The gear turns the hollow input of a robot's forearm reducer and also holds a bearing for a second shaft inside it.

Datum: the input's flange face is z = 0; z runs away from the reducer.
- The flange is 94 mm across, with six M5 threads on 80 mm.
- The driving pinion has module 1.5 and 46 teeth, from z = 1 to 19, at a centre distance of 99 mm.
- A ball bearing 6810 (50 × 65 × 7) sits on the axis from z = 9 to 16. Its 50 mm journal reaches down to z = 5.
- Above z = 22 another gear turns; nothing may stand out there.
- Peak torque 16 N m at up to 2,700 rpm, in grease.
- 50 a year.

The centre distance and pinion fix 86 teeth. I make the gear a ring, 132 mm over the tips and 20 mm wide, from z = −2 to 18. That covers 17 mm of the pinion's teeth.

At 16 N m the tooth force is 16 / 0.0645 = 250 N, which is small. The long running time at speed matters more, so the ring is 16MnCr5: hobbed, case-hardened and ground.

A 2 mm recess centres the ring on the 94 mm flange, and the screws only clamp. Their heads lie 6 mm deep, clear of the next gear. The bearing's seat is open toward that gear and ends on a shoulder of 61 mm bore, which backs the outer ring and clears the journal. About 2.5 mm of steel remains between the seat and the screw heads' recesses.

The part in FreeCAD (millimetres):

```python
"""Gear 4. Here z runs toward the reducer, and the input's flange face lies at z = 126: the brief's z is 126 minus this one."""

import math
import FreeCAD as App
import Part
from FreeCAD import Vector

LEAD_IN = 0.5
CLEARANCE = {3: 3.4, 4: 4.5, 5: 5.5, 6: 6.6, 8: 9, 10: 11, 12: 13.5, 16: 17.5, 20: 22}
COUNTERBORE = {3: 6.5, 4: 8, 5: 10, 6: 11, 8: 15, 10: 18, 12: 20, 16: 26, 20: 33}
BACKLASH = 0.05  # of the module, off each tooth
RING_FIT = 0.01


def cos(angle):
    return math.cos(math.radians(angle))


def sin(angle):
    return math.sin(math.radians(angle))


def circle_of(count, pcd):
    start = 180 / count
    return tuple((pcd / 2 * cos(start + 360 * k / count), pcd / 2 * sin(start + 360 * k / count)) for k in range(count))


def spun(corners):
    """The solid that corners (r, z) sweep about the z axis."""
    points = [Vector(r, 0, z) for r, z in corners]
    section = Part.Face(Part.makePolygon(points + points[:1]))
    return section.revolve(Vector(0, 0, 0), Vector(0, 0, 1), 360)


def cleared(face, screws, sunk):
    """The clearance holes of a pattern, down from the tapped face; the heads lie grip below it, in counterbores."""
    points, d, grip = screws
    holes = []
    for x, y in points:
        holes.append(Part.makeCylinder(CLEARANCE[d] / 2, grip, Vector(x, y, face - grip)))
        holes.append(Part.makeCylinder(COUNTERBORE[d] / 2, sunk, Vector(x, y, face - grip - sunk)))
    return holes


def flank(module, teeth, backlash):
    """Radius and half angle, in degrees, of an involute tooth at its root, pitch circle and tip."""
    pitch, involute = module * teeth / 2, lambda a: math.tan(a) - a
    base, root = pitch * cos(20), pitch - 1.25 * module
    half = lambda r: math.degrees((math.pi / 2 - backlash / module) / teeth + involute(math.radians(20)) - involute(math.acos(base / r)))
    return [(r, half(r)) for r in (root, pitch, pitch + module)]


def spur_teeth(gear, z0, z1):
    """A disc with involute teeth, one of them on the x axis."""
    module, teeth = gear
    root, pitch, tip = flank(module, teeth, BACKLASH * module)

    def at(ring, side, k):
        angle = 360 * k / teeth + side * ring[1]
        return Vector(ring[0] * cos(angle), ring[0] * sin(angle), z0)

    edges = []
    for k in range(teeth):
        edges += [
            Part.Arc(at(root, -1, k), at(pitch, -1, k), at(tip, -1, k)).toShape(),
            Part.LineSegment(at(tip, -1, k), at(tip, 1, k)).toShape(),
            Part.Arc(at(tip, 1, k), at(pitch, 1, k), at(root, 1, k)).toShape(),
            Part.LineSegment(at(root, 1, k), at(root, -1, (k + 1) % teeth)).toShape(),
        ]
    return Part.Face(Part.Wire(edges)).extrude(Vector(0, 0, z1 - z0))


BEARINGS = {6810: (50, 65, 7)}  # bore, outside, width
BEARING_SEATS = {size: outside - RING_FIT for size, (_, outside, _) in BEARINGS.items()}
SLEEVE_4_D = 94
SLEEVE_4_SCREWS = (circle_of(6, 80), 5, 12)  # points, d, grip: from under the head to the tapped face

REDUCER_4_FACE = 160
GEAR_4 = (1.5, 86)  # module, teeth
SLEEVE_4_FACE = REDUCER_4_FACE - 34
GEAR_4_Z = (108, SLEEVE_4_FACE + 2)
GEAR_5_BEARING = 110

# the bore: bearing seat, shoulder and sleeve recess, with a lead-in at each square edge
z0, z1 = GEAR_4_Z
seat, shoulder, recess = BEARING_SEATS[6810] / 2, 61 / 2, SLEEVE_4_D / 2
seat_end = GEAR_5_BEARING + 7
bore = spun([
    (0, z0),
    (seat + LEAD_IN, z0),
    (seat, z0 + LEAD_IN),
    (seat, seat_end),
    (shoulder + LEAD_IN, seat_end),
    (shoulder, seat_end + LEAD_IN),
    (shoulder, SLEEVE_4_FACE - LEAD_IN),
    (shoulder + LEAD_IN, SLEEVE_4_FACE),
    (recess, SLEEVE_4_FACE),
    (recess, z1 - LEAD_IN),
    (recess + LEAD_IN, z1),
    (0, z1),
])

gear = spur_teeth(GEAR_4, *GEAR_4_Z).cut(bore)
gear = gear.cut(cleared(SLEEVE_4_FACE, SLEEVE_4_SCREWS, 6))

result = gear
Part.show(result)
```
